- Carries liquid refrigerant at up to 4.2 MPa between a coil's tee and the union for the house's thin line.
- Datum: floor of the tee's socket; (right, toward wall, up) in mm.
- The tee's socket opens to the right. The union's socket floor is at (−343.5, 125, −194), and it too opens to the right. Both are 5.6 mm in bore and 7 mm deep, for brazing.
- The pipe gets 5 mm of foam all round. At height −60 it is strapped to a back wall whose face is at 132.8 toward the wall.
- A gas pipe, 18 mm across with its foam, shares the strap. It drops at (23.5, 124) from height −36 to −173, then runs left.
- An electrical box fills the space right of 34.5, up to 113 toward the wall. Its 8 mm pegs bridge to the back wall at 58.5 right.
- 300,000 a year.

Both ends are brazed sockets of 5.6 mm, so I bend one length of soft copper tube, 5.5 x 0.4 mm, with no joint between them. The hoop stress is 4.2 x 2.35 / 0.4 = 25 MPa.

From the tee the pipe goes 18.5 mm right, just enough to clear the socket, then straight back to the wall. There it slants down and outward by 23 mm, to pass beside the gas pipe instead of through it. It drops at 41.5 mm right of the datum, between the gas pipe's foam and the box's pegs. Its centre is 7.8 mm off the back wall, so the foam just touches and the strap can hold it firmly. At the bottom it turns left and runs 385 mm to the union, 21 mm below the gas pipe.

All bends have a 10 mm radius, 1.8 times the diameter, so one bending tool makes them all. The developed length is about 720 mm.

CAD program (CadQuery, mm):

```python
"""Liquid pipe. x runs right, y toward the wall, z up; the datum, the floor of the tee's socket, lies at (293.5, -141.3, 210.0)."""

import math

import cadquery as cq

GAP = 0.5
SHEET = 0.76
SLAB_L, TUBE_PITCH, ROW_PITCH, SLAB_FOOT, SLAB_ANGLES = 90, 21, 12.7, (-159, 69), (0, 40, 152)
BEND_D = 5.5
BEND_WALL = 0.4
LIQUID_R = 10
SIDE_X = (-342, 271.7)
TEE_X = 293.5
LIQUID_RUN = (335, -16.3, 16, -50)
LIQUID_TOP = (312, 212)
LIQUID_KNEE = 178
TUBES = [(SLAB_L / 2 + (k - 3.5) * TUBE_PITCH / 2, (0.5 + k % 2) * ROW_PITCH) for k in range(8)]


def slab_planes():
    """The three slabs stand corner to corner like a roof: x along the slab, y upstream, z along the tubes."""
    foot, planes = cq.Vector(SIDE_X[0] + SHEET + GAP, *SLAB_FOOT), []
    for angle in SLAB_ANGLES:
        a = math.radians(angle)
        x_dir = cq.Vector(0, math.sin(a), math.cos(a))
        planes.append(cq.Plane(origin=foot, xDir=x_dir, normal=(1, 0, 0)))
        foot = foot + x_dir * (SLAB_L + 0.3)
    return planes


SLABS = slab_planes()
PORTS = [[slab.toWorldCoords(t).toTuple()[1:] for t in TUBES] for slab in SLABS]
LIQUID_TEE = (PORTS[1][3], PORTS[1][5])
LIQUID_PORT = tuple((a + b) / 2 for a, b in zip(*LIQUID_TEE))
LIQUID_PATH = [(TEE_X, *LIQUID_PORT), (LIQUID_TOP[0], *LIQUID_PORT), (LIQUID_TOP[0], LIQUID_RUN[1], LIQUID_TOP[1]), (*LIQUID_RUN[:2], LIQUID_KNEE), LIQUID_RUN[:3], (LIQUID_RUN[3], *LIQUID_RUN[1:3])]


def bent_path(points, radius):
    """Straight runs through the points, with an arc of the given radius at each corner."""
    points = [cq.Vector(*p) for p in points]
    edges, start = [], points[0]
    for before, corner, after in zip(points, points[1:], points[2:]):
        u, v = (before - corner).normalized(), (after - corner).normalized()
        half = u.getAngle(v) / 2
        setback = radius / math.tan(half)
        arc_start, arc_end = corner + u * setback, corner + v * setback
        arc_mid = corner + (u + v).normalized() * (radius / math.sin(half) - radius)
        edges.append(cq.Edge.makeLine(start, arc_start))
        edges.append(cq.Edge.makeThreePointArc(arc_start, arc_mid, arc_end))
        start = arc_end
    edges.append(cq.Edge.makeLine(start, points[-1]))
    return cq.Wire.assembleEdges(edges)


def tube(points, d, wall, radius):
    start = cq.Vector(*points[0])
    profile = cq.Plane(origin=start, normal=cq.Vector(*points[1]) - start)
    return (
        cq.Workplane(profile)
        .circle(d / 2)
        .circle(d / 2 - wall)
        .sweep(bent_path(points, radius), transition="transformed")
    )


result = tube(LIQUID_PATH, BEND_D, BEND_WALL, LIQUID_R)
```
